- Shields the top and front of a shoulder motor on a welding robot from spatter and knocks.
- Datum: the motor's axis on its mounting face; x forward, z up, y out along the motor.
- The motor is 130 mm square and 211 mm long, with the brake and a plastic encoder cap at its outer end. Its power plug hangs below it, 153 mm out, and must stay free.
- Fixing: two M6 threads in the face, at x 5, z 95 and at x 98, z −66.
- Below, the casting slopes outward. Its front corner is at x 96, z −125 on the face and falls back to x 58, z −185 at 78 mm out.
- Leave at least 30 mm of air round the motor for cooling.
- It swings with the robot at up to 165°/s.
- 800 a year.

The guard is a single strip of 3 mm DC01 sheet, laser-cut, rolled, folded and powder-coated, so it needs no die. It starts with a 91 mm flat over the motor, runs through 120° at 111 mm inside radius, and ends in a straight apron down the front. The nearest motor corner stays about 41 mm from the curve, so air passes freely. The two tabs miss the 30 mm: they reach to 20 mm above the motor and 26 mm in front of it.

The strip is 209 mm wide and ends 215 mm from the face, 4 mm past the encoder cap. The plug stays free, as the apron hangs at least 60 mm in front of it. Two tabs, folded inward at the ends of the curve, lie flat on the casting and put their 6.6 mm holes on the two threads. A long hex key reaches the screws from the open outer end.

The apron is 92 mm long at its outer edge and only 34 mm at the casting. A full-length inner edge would run into the sloping flank, so that corner is cut away diagonally.

A smaller guard would cover too little. If it ended 96 mm out, the outer 115 mm of the motor, with the brake and the plastic encoder cap, would stay bare. If its flat started 8 mm behind the axis, the back 57 mm of the top would be bare too. This flat starts 65 mm behind the axis, level with the motor's back.

The long reach is hard on the tabs: a knock at the outer end bends them 215 / 96 = 2.2 times as hard as one 96 mm out. The sheet is therefore 3 mm thick, which is (3 / 2)² = 2.25 times as strong in bending as 2 mm. The tabs must still be checked for a knock at this reach.

The tabs stand too near the motor, and the guard alone can't cure that. The upper thread is itself only 30 mm above the motor, so a shorter tab would not do. An inside radius of 122 mm about the same centre would leave 31 mm above the motor and 37 mm in front of it, but it would carry the holes 11 mm off the threads.

The lead engineer must choose. Either the miss is accepted at these two tabs, each 22 mm wide, or the casting's designer moves the threads to x 5, z 106 and x 107, z −71, and the radius grows to 122 mm with them. Until that is settled, the radius stays at 111 mm, which fits the threads where they are.

The part in OpenSCAD (millimetres):

```openscad
/*
J2 motor guard.

The origin is on the mounting face, 26 ahead of the motor's axis and 111 above it, where the curve starts.
X points forward and Z up, but Y points into the casting, so the guard lies at negative Y.
*/

$fn = 96;

J2_GUARD_R = 111;  // inside; it puts the tabs' holes on the casting's threads
J2_GUARD_WRAP = 120;
GUARD_TAB = [-21, 16];  // from the start of a straight end, and in from the sheet
GUARD_TAB_HOLE = [0, GUARD_TAB[1] - 3, 6.6];  // x, y, d
GUARD_TAB_WIDTH = 22;
GUARD_TAB_LENGTH = 23;
CORNER = 4;
t = 3;
eps = 0.01;

// The middle of a flange's edge, with Y pointing off the sheet; the metal is on the left of a to b.
module edge_place(a, b) {
    translate((a + b) / 2)
        rotate(atan2(a[1] - b[1], a[0] - b[0]))
            children();
}

// Turns a flange down about the axis of its bend.
module flange_place(angle, radius) {
    translate([0, 0, -radius])
        rotate([-angle, 0, 0])
            translate([0, 0, radius])
                children();
}

// A thin strip that ties a bend to the flat beside it.
module seam(width) {
    translate([-width / 2, -eps, 0])
        cube([width, 2 * eps, t]);
}

// A bend on the edge a to b, with the flange's own sheet as children; radius is inside.
module flange(a, b, angle, radius = t) {
    width = norm(b - a);
    edge_place(a, b) {
        seam(width);
        translate([0, 0, -radius])
            rotate([0, -90, 0])
                rotate_extrude(angle = angle, $fn = max($fn, 3 * radius))
                    translate([radius, -width / 2])
                        square([t, width]);
        flange_place(angle, radius) {
            seam(width);
            children();
        }
    }
}

module rounded(radius) {
    offset(r = radius) offset(delta = -radius) children();
}

module guard_tab() {
    linear_extrude(t)
        difference() {
            translate([-GUARD_TAB_WIDTH / 2, 0])
                hull() {
                    rounded(CORNER) square([GUARD_TAB_WIDTH, GUARD_TAB_LENGTH]);
                    square([GUARD_TAB_WIDTH, GUARD_TAB_LENGTH / 2]);
                }
            translate([GUARD_TAB_HOLE[0], GUARD_TAB_HOLE[1]])
                circle(d = GUARD_TAB_HOLE[2]);
        }
}

module j2_guard_end() {
    sharp = [[-104.5, 34], [-104.5, 0], [104.5, 0]];
    linear_extrude(t)
        hull() {
            rounded(CORNER) polygon(concat(sharp, [[104.5, 92], [-54.5, 92]]));
            polygon(sharp);
        }
    flange([-104.5, 32], [-104.5, 10], 90) guard_tab();
}

module j2_motor_guard() {
    // over the whole top of the motor, and 4 past its end
    translate([-91, -215, 0])
        cube([91, 209, t]);
    flange([-10, -6], [-32, -6], 90) guard_tab();
    flange([0, -215], [0, -6], J2_GUARD_WRAP, J2_GUARD_R) j2_guard_end();
}

j2_motor_guard();
```
